- Trailing arm that carries one sprung road wheel of a tracked robot; it swings through 32°. Needed: 1,800 a year.
- Datum: the pivot axis and the arm's back face.
- Pivot: a fixed 12 mm pin with 20.2 mm between its collar and its cap. Two flanged bushes run on it, 14 mm outside and 9 mm long, with 20 x 1 mm flanges.
- Wheel axle: 84 mm from the pivot, with an M10 stub 15 mm long. Its 16 mm hexagon seats 15.5 mm out.
- Shock absorber pin: 50 mm from the pivot, with an M8 x 1 stub 9 mm long. Its 14 mm hexagon seats 9 mm out.
- The wheel's inner face is 37 mm out and its middle 55 mm.
- At full bump the wheel pushes up with 390 N, held by 660 N from the shock absorber.
- A high step can press the moving track against the pivot end.
- Mud and spray.

The wheel sits well outside the arm, so twist governs. 390 N acts 50.5 mm from the middle of the bar, which is 19.7 N m. A plain 9 x 21 mm section sees about 46 MPa of shear. The hole for the shock absorber's pin raises that locally, but 7075-T6 yields near 500 MPa, so there is room for harder knocks.

I mill the arm from flat bar. It has one flat back and three heights on the front: 18 mm at the pivot, 9 mm along the bar and 15.5 mm at the wheel. These put every seat where its neighbour needs it. The 18 mm hub, two 1 mm flanges and 0.2 mm of play fill the pin's 20.2 mm.

The 24 mm boss leaves 5 mm of wall round the bushes and blends into the bar by 5 mm radii. Anodising gives it some protection where the track may rub. There is also a 2.5 mm hole 38 mm along.

The model, in FreeCAD:

```python
"""Arm."""

import math

import FreeCAD as App
import Part
from FreeCAD import Vector

ARM_L, ARM_W, ARM_T, ARM_BOSS = 84, 21, 9, 24
ARM_EYE, ARM_SPARE_HOLE = 50, 38  # along the arm
PIVOT_BUSH = (12, 14, 9, 20, 1)  # bore, outside, length, flange, its thickness; one from each side
ARM_HUB_T, ARM_PAD_T = 18, 15.5
EYE_THREAD = 8
NECK_R = 5  # fillet between the boss and the sides of the arm


def arm_outline():
    """The web between the two eyes; its ends lie inside the hub and the pad."""
    boss_r, half_w = ARM_BOSS / 2, ARM_W / 2
    cy = half_w + NECK_R
    cx = math.sqrt((boss_r + NECK_R) ** 2 - cy ** 2)
    on_boss = Vector(cx, cy, 0) * (boss_r / (boss_r + NECK_R))
    on_side = Vector(cx, half_w, 0)
    angle = (math.atan2(cy, cx) + math.pi + 1.5 * math.pi) / 2
    middle = Vector(cx + NECK_R * math.cos(angle), cy + NECK_R * math.sin(angle), 0)
    end = Vector(ARM_L, half_w, 0)

    def below(p):
        return Vector(p.x, -p.y, 0)

    return Part.Face(Part.Wire([
        Part.Arc(on_boss, middle, on_side).toShape(),
        Part.LineSegment(on_side, end).toShape(),
        Part.LineSegment(end, below(end)).toShape(),
        Part.LineSegment(below(end), below(on_side)).toShape(),
        Part.Arc(below(on_side), below(middle), below(on_boss)).toShape(),
        Part.LineSegment(below(on_boss), on_boss).toShape(),
    ]))


web = arm_outline().extrude(Vector(0, 0, ARM_T))
hub = Part.makeCylinder(ARM_BOSS / 2, ARM_HUB_T)
pad = Part.makeCylinder(ARM_W / 2, ARM_PAD_T, Vector(ARM_L, 0, 0))
arm = hub.multiFuse([web, pad]).removeSplitter()

for along, diameter in ((0, PIVOT_BUSH[1]), (ARM_SPARE_HOLE, 2.5), (ARM_EYE, EYE_THREAD), (ARM_L, 10)):
    arm = arm.cut(Part.makeCylinder(diameter / 2, ARM_HUB_T + 2, Vector(along, 0, -1)))

result = arm
Part.show(result)
```
